The bridge of a welding portal is a closed box beam. This part is its rear wall.

- It stands between two horizontal plates, 400 mm apart and 8,480 mm long, and is welded to both.
- Seven cross walls, 1,130 mm apart and centred on the beam, and two end plates meet its inner face.
- A sheet-metal cable tray is welded to its outer face.
- A bundle of power cables and hoses leaves the beam through it, 1,600 mm right of the middle and 140 mm above its lower edge. The bundle's rubber grommet needs a 110 mm hole.
- Shear: up to 20 kN.
- Indoors, welding dust.
- One per beam, 20 beams a year.

The wall closes the box against twist and carries its share of the shear. It is one flat S235 plate, 8,480 x 400 x 10 mm, laser-cut with its hole in the same run, so nothing is marked out or drilled by hand.

Stress does not set the thickness. On the full height the shear is 20,000 / (400 x 10) = 5 N/mm², and beside the hole, where 290 mm are left, 7 N/mm². At 10 mm the free height is 40 times the thickness, stocky enough to need no stiffeners lengthwise, and the long welds to the plates above and below pull it out of flat less than a thin sheet.

The 110 mm hole falls between two cross walls, with more than 400 mm to the nearer one, so the cables can bend before they leave and the hole weakens no joint.

The model, in CadQuery:

```python
"""Rear web. x is measured from the beam's middle and z from the shop floor: the lower edge lies at z = 3290, and the outer face at y = 0."""

import cadquery as cq

GROMMETS = {"Web": (110, 10), "Floor": (110, 4), "Pedestal": (90, 5), "Cabinet": (90, 2), "Elbow": (50, 17), "Arm": (50, 8), "Lid": (40, 2), "Desk": (35, 4), "Nose": (20, 10)}  # hole and wall
FLANGE_T = 25
LEG_TOP = 3230
BEAM_L = 8480
BEAM_BOTTOM = LEG_TOP + 2 * FLANGE_T
DECK = 3700
BEAM_T = 10


def middle(span):
    return (span[0] + span[1]) / 2


def length_of(span):
    return span[1] - span[0]


WEB_Z = (BEAM_BOTTOM + BEAM_T, DECK - BEAM_T)
CABLE_WAY = (1600, 3430, GROMMETS["Web"][0])  # x, z and diameter of the cables' way through the rear web

web = (
    cq.Workplane("XZ")
    .moveTo(0, middle(WEB_Z))
    .rect(BEAM_L, length_of(WEB_Z))
    .moveTo(CABLE_WAY[0], CABLE_WAY[1])
    .circle(CABLE_WAY[2] / 2)
    .extrude(BEAM_T)
)

result = web
```
